- Carries the fixed end of an upright cable chain above a laser cutter's carriage.
- Datum: on the mounting plate's flat back, midway between two M6 threads at x ±18. y is backward, z is up.
- The chain's end link needs a flat face at y 43.75, looking backward. It is held by two M5 screws at x ±18, z 224, driven in from behind.
- The chain's first link turns about z 268 and sweeps a 25 mm radius.
- The way up leads through a roof opening 106 wide at z 197.
- Load: chain with cables, about 3 kg, centre of mass at z 458. Acceleration is up to 14 m/s² along y and 20 m/s² along x, reversing all day.
- Indoors, some dust.
- 200 a year.

Bending along y sets the thickness. 3 kg × 14 m/s² × 458 mm gives 19.2 N m at the lower screws. There the strip is 70 wide less two 6.6 mm holes. In 6 mm plate that is 56.8 × 6² / 6 = 341 mm³, or 56 MPa. In 3 mm plate it would be 226 MPa, just under the yield point of S235 and hopeless for a load that reverses all day. Sideways the strip stands on edge and is far stiffer.

So the post is one strip of 6 mm S235, laser-cut, bent twice, tapped and powder-coated. It rises flat against the plate, leans back at 45° and stands upright again with its rear face at y 43.75. The chain's M5 screws go straight into the 6 mm plate, so no nuts are needed in front.

The strip ends at z 240, 3 mm below the sweep of the first link. At 70 wide it passes the roof opening with 18 mm at each side.

CAD program (build123d, mm):

```python
"""Z chain post. The brief's datum, on the mounting plate's back, lies here at x 0, y -155, z 1262."""

import math
from functools import cache
from build123d import *

UP = (0, 0, 1)
LEFT = (-1, 0, 0)
RIGHT = (1, 0, 0)
FRONT = (0, -1, 0)
BACK = (0, 1, 0)
SIDES = (1, -1)
UNDER_Z = (Align.CENTER, Align.CENTER, Align.MAX)
CLEAR = {3: 3.4, 4: 4.5, 5: 5.5, 6: 6.6, 8: 9, 10: 11}
BEAM_Y = 1075
SADDLE_X = -65
BLOCK = {30: (45, 6, 60, 97.4, 40, 40, 8, 10), 20: (30, 4.6, 44, 77.5, 36, 32, 5, 6), 15: (28, 4.3, 34, 61.4, 26, 26, 4, 5)}
SKIN = 2
SADDLE_FRONT = -155
Z_PLATE_T = 20
Z_SEAT_H = 20
Z_FACE = SADDLE_FRONT - Z_PLATE_T
SLIDE_T = 15
SLIDE_BACK = Z_FACE - Z_SEAT_H - BLOCK[15][0]
SLIDE_FRONT = SLIDE_BACK - SLIDE_T
MAST_T = 6
Z_POST_W, Z_POST_Z, Z_POST_SCREWS = 70, 1262, (-18, 18)
HEAD_BACK = 75.5
HEAD_Y = SLIDE_FRONT - HEAD_BACK
LINK = 62.5
END_FACE = 31
END_HOLES = [(44, s * 18) for s in SIDES]
CHAIN = {"Y": (3, 6, 22), "X": (7, 6, 6), "Z": (4, 6, 4)}  # links before the bend, hinges in it, links after it
Y_CHAIN_X, Y_CHAIN_END = 1132, 1450
Y_TRAY_Z = 678
X_CHAIN_Y, X_CHAIN_BEND, X_TRAY_Z = 215, -475, 1051
Z_CHAIN_Z = 1530


def outline(plane, corners):
    """A closed outline on a plane; a third number rounds that corner."""
    with BuildSketch(plane) as sketch:
        with BuildLine():
            Polyline(*[corner[:2] for corner in corners], close=True)
        make_face()
        for x, y, *radius in corners:
            if radius:
                fillet(sketch.vertices().sort_by_distance((x, y, 0))[0], radius[0])
    return sketch.sketch


def along_x(corners, x0, x1, mode=Mode.ADD):
    """Extrudes an outline of (y, z) corners."""
    extrude(outline(Plane.YZ.offset(x0), corners), x1 - x0, dir=RIGHT, mode=mode)


def folded(line, t, radius):
    """The section of a folded sheet from its middle line; a third number is that bend's own inside radius."""
    points = [Vector(*p[:2]) for p in line]
    ways = [(b - a).normalized() for a, b in zip(points, points[1:])]
    faces = {1: [], -1: []}
    for given, point, a, b in zip(line, points, ways[:1] + ways, ways + ways[-1:]):
        mitre = Vector(-(a + b).Y, (a + b).X) * (t / 2 / (1 + a.dot(b)))
        turn, inside = a.cross(b).Z, given[2] if len(given) > 2 else radius
        for side, face in faces.items():
            corner = point + mitre * side
            face.append((corner.X, corner.Y, inside + t * (turn * side < 0)) if abs(turn) > 1e-6 else (corner.X, corner.Y))
    return faces[1] + faces[-1][::-1]


def seats(points, way, frame=Location()):
    """Places on a face whose outward normal is way."""
    return [frame * Plane(point, z_dir=way).location for point in points]


def drill(points, way, d, depth):
    with Locations(*seats(points, way)):
        Cylinder(d / 2, depth, align=UNDER_Z, mode=Mode.SUBTRACT)


def moved(frame, points):
    return [tuple((frame * Pos(*point)).position) for point in points]


GANTRY = Pos(0, BEAM_Y, 0)
SADDLE = Pos(SADDLE_X, BEAM_Y, 0)


def bend_angle(axis):
    """Between the stops of a link: each chain is bought for the radius at which it is laid."""
    return 180 / CHAIN[axis][1]


def chain_height(axis):
    """Between the middle lines of a chain's two runs."""
    return LINK / math.tan(math.radians(bend_angle(axis) / 2))


CHAIN_START = {
    "Y": Plane((Y_CHAIN_X, Y_CHAIN_END + (CHAIN["Y"][2] - CHAIN["Y"][0]) * LINK, Y_TRAY_Z + SKIN + END_FACE), x_dir=BACK, z_dir=UP).location,
    "X": GANTRY * Plane((X_CHAIN_BEND + CHAIN["X"][0] * LINK, X_CHAIN_Y, X_TRAY_Z + SKIN + END_FACE), x_dir=LEFT, z_dir=UP).location,
    "Z": SADDLE * Plane((0, HEAD_Y + chain_height("Z"), Z_CHAIN_Z), x_dir=UP, z_dir=FRONT).location,
}


def hinge_angles(axis, travel=0):
    """The bend at each hinge of a chain when its axis has moved so far."""
    before, bent, after = CHAIN[axis]
    first = before + (-1 if axis == "X" else 1) * travel / (2 * LINK)
    return [bend_angle(axis) * max(0, min(k + 1, first + bent) - max(k, first)) for k in range(before + bent + after)]


@cache
def pivots(axis):
    """The place of each link, and last that of the moving end."""
    places, at = [], CHAIN_START[axis]
    for angle in hinge_angles(axis):
        at = at * Rot(0, -angle, 0)
        places.append(at)
        at = at * Pos(LINK, 0, 0)
    return places


def chain_end(axis, moving):
    """The place of an end link; its floor lies on the tray at the fixed end of X and Y, else inside the bend."""
    at = pivots(axis)[-1] if moving else CHAIN_START[axis]
    return at * Rot(180, 0, 0) if moving or axis == "Z" else at


def end_holes(axis, moving, frame=Location()):
    """Where an end link's screws enter its bracket, in a frame."""
    return moved(frame.inverse() * chain_end(axis, moving), [(x if moving else -x, y, -END_FACE) for x, y in END_HOLES])


Z_CHAIN_Y = HEAD_Y + chain_height("Z")  # the fixed leg


@cache
def make_z_chain_post():
    """Holds the Z chain's fixed end from the back of the Z plate."""
    low, high = SADDLE_FRONT + MAST_T / 2, Z_CHAIN_Y - END_FACE - MAST_T / 2
    with BuildPart() as post:
        along_x(folded([(low, Z_POST_Z - 22), (low, 1305), (high, 1305 + high - low), (high, Z_CHAIN_Z - 28)], MAST_T, MAST_T), -Z_POST_W / 2, Z_POST_W / 2)
        drill([(x, SADDLE_FRONT + MAST_T, Z_POST_Z) for x in Z_POST_SCREWS], BACK, CLEAR[6], MAST_T)
        drill(end_holes("Z", False, SADDLE), BACK, 5, MAST_T)
    return post.part


result = make_z_chain_post()
```
